Dust settles on top of a portal's clad legs. A cover is needed over each leg's top, and down the upper part of its outer side.

Datum: x from the outer side inward, y from the leg's middle plane, z from the floor.
- Below the cover, the shells' top edges rise from z 3,310 at x 0 to z 3,410 at x 390, then run level to x 665.
- These edges lie at y ±470 at x 0, and draw in to ±440 at x 390. The level edges run from y ±470 to ±396.
- On the outer side the shells' returns end at y ±312, and the panel below ends at z 1,998. Visible seams are 4 mm.
- Bracket threads: M6 at y ±275, z 2,150 and z 3,000.
- One person with a ladder removes it.
- 60 a year.

Roof and side can be one sheet, which saves a seam at the eave where dust would enter. I fold 2 mm aluminium twice: once at the eave and once at the ridge, where the 14° slope turns level.

The roof's outside lies at z 3,314 at the eave and 3,413 at the ridge. With 2 mm of sheet it clears the shells by 1 to 2 mm, so it drops on without scraping their paint. Its edges follow the shells' outline. If the roof stopped at x 3.4 beside the side, where the bend starts, it would miss the shells' returns, which reach only x 2. That would leave a 1.4 mm slit on each side, open to dust from above. So from y ±310 to ±470 the roof runs out to x 0. A relief cut, 2 mm wide and 4.5 mm deep, parts it from each end of the bend; this small opening lies at the top of the side's 4 mm seam, which is open anyway.

The side is 616 mm wide and ends at z 2,002, which leaves 4 mm to each neighbour. Four 7 mm holes there take the M6 screws. The roof has no screws, so no screw hole lets dust in from above; if pressed, it rests on the shells. Laser cutting and bending need no tooling of their own at this volume.

In steel the hood would be too heavy for one person on a ladder: 1.41 m² of 2 mm sheet would weigh 22 kg, and about 10 kg is the most to handle there. In aluminium EN AW-5754 it weighs 7.5 kg. I take the soft temper, H111, which bends to the 2.5 mm inside radius without cracking.

The model, in FreeCAD:

```python
"""Column hood, on the right leg. Here x runs outward from the portal's middle, and the outer side is x = 2705; y and z are the brief's."""

import math
import FreeCAD as App
import Part
from FreeCAD import Vector

X = Vector(1, 0, 0)
Y = Vector(0, 1, 0)
CLEAR = {3: 3.4, 4: 4.5, 5: 5.5, 6: 6.6, 8: 9, 10: 11, 12: 13.5, 16: 17.5, 20: 22}

COLUMN = (400, 400, 10)
SHEET, SHEET_R, SEAM_Z, SEAM_GAP = 2, 2.5, 2000, 4
CLAD_OUT, CLAD_FRONT, CLAD_TOP, CLAD_EAVE, CLAD_RETURN = 2705, 470, 3410, 3310, 312
CLAD_IN, CREASE, CORNER_ANGLE = (1970, 2040), (2004, 2315), 15  # x at the floor and at the top
FACET_BACK = 30
BRACKET_HOLES = [(-145, 0), (-75, 0)]
OUTER_LEVELS = (400, 1850, 2150, 3000)


def polygon(points):
    return Part.Face(Part.makePolygon(points + points[:1]))


def unit_normal(points):
    return sum(((a - points[0]).cross(b - points[0]) for a, b in zip(points[1:], points[2:])), Vector()).normalize()


def folded(thick, radius, *facets):
    """Bent sheet. Each facet is the corners of an outer face; all but the first begin with two points on the fold to an earlier one."""
    facets = [[Vector(*p) for p in facet] for facet in facets]
    flats, inward, bends = list(facets), {}, []
    for k, facet in enumerate(facets[1:], 1):
        a, along = facet[0], (facet[1] - facet[0]).normalize()
        parent = next(i for i in range(k) if all(abs((p - facets[i][0]).dot(unit_normal(facets[i]))) < 1e-3 for p in facet[:2]))
        away = [sum(facets[i], Vector()) * (1 / len(facets[i])) - a for i in (parent, k)]
        away = [(v - along * v.dot(along)).normalize() for v in away]
        angle = 180 - math.degrees(away[0].getAngle(away[1]))
        setback, spans = (radius + thick) * math.tan(math.radians(angle / 2)), []
        for i, out, other in ((parent, away[0], away[1]), (k, away[1], away[0])):
            inward[i], kept, ends = (other - out * other.dot(out)).normalize(), [], []
            for p, q in zip(flats[i], flats[i][1:] + flats[i][:1]):
                u, v = (p - a).dot(out) - setback, (q - a).dot(out) - setback
                if u > 0:
                    kept.append(p)
                if u * v < 0:
                    kept.append(p + (q - p) * (u / (u - v)))
                    ends.append((kept[-1] - a).dot(along))
            flats[i] = kept
            spans.append(sorted(ends))
        start, end = max(s[0] for s in spans), min(s[-1] for s in spans)
        p, q = [a + away[0] * setback + along * s for s in (start, end)]
        down = inward[parent]
        section = polygon([p, q, q + down * thick, p + down * thick])
        bends.append(section.revolve(p + down * (radius + thick), down.cross(away[0]), angle))
    return [polygon(flat).extrude(inward[k] * thick) for k, flat in enumerate(flats)] + bends


SIDE_HOLE = BRACKET_HOLES[1][0] - COLUMN[1] / 2
SIDE_HALF = CLAD_RETURN - SEAM_GAP
RELIEF = (2, 4.5)  # at each end of the eave's bend: width, and depth to 1 mm past the bend's start

eave, ridge, half = CLAD_EAVE + 4, CLAD_TOP + 3, CLAD_FRONT - FACET_BACK
inner_half = CLAD_FRONT - (CREASE[1] - CLAD_IN[1]) * math.tan(math.radians(CORNER_ANGLE))
bottom = SEAM_Z + SEAM_GAP / 2

# aluminium EN AW-5754 H111
solids = folded(
    SHEET, SHEET_R,
    [(CLAD_OUT, -CLAD_FRONT, eave), (CLAD_OUT, CLAD_FRONT, eave), (CREASE[1], half, ridge), (CREASE[1], -half, ridge)],
    [(CREASE[1], -CLAD_FRONT, ridge), (CREASE[1], CLAD_FRONT, ridge), (CLAD_IN[1], inner_half, ridge), (CLAD_IN[1], -inner_half, ridge)],
    [(CLAD_OUT, -SIDE_HALF, eave), (CLAD_OUT, SIDE_HALF, eave), (CLAD_OUT, SIDE_HALF, bottom), (CLAD_OUT, -SIDE_HALF, bottom)])
tools = []

share = RELIEF[1] / (CLAD_OUT - CREASE[1])
up = Vector(CREASE[1] - CLAD_OUT, 0, ridge - eave) * share  # along the roof's slope, as far as the relief is deep
down = up.cross(Y).normalize()
for side in (-1, 1):  # beside the bend the roof runs out over the shells' returns
    bend_end, lip_end, corner = [Vector(CLAD_OUT, side * y, eave) for y in (SIDE_HALF, SIDE_HALF + RELIEF[0], CLAD_FRONT)]
    lip = polygon([lip_end, corner, corner + up - Y * (side * FACET_BACK * share), lip_end + up])
    solids.append(lip.extrude(down * SHEET))
    relief = polygon([bend_end, lip_end, lip_end + up, bend_end + up])
    relief.translate(down * (-2 * SHEET))
    tools.append(relief.extrude(down * (4 * SHEET)))

for z in OUTER_LEVELS:
    if z > SEAM_Z:
        for y in (-SIDE_HOLE, SIDE_HOLE):
            tools.append(Part.makeCylinder((CLEAR[6] + 0.4) / 2, 3 * SHEET, Vector(CLAD_OUT - 2 * SHEET, y, z), X))

result = solids[0].fuse(solids[1:]).removeSplitter().cut(tools).removeSplitter()
Part.show(result)
```
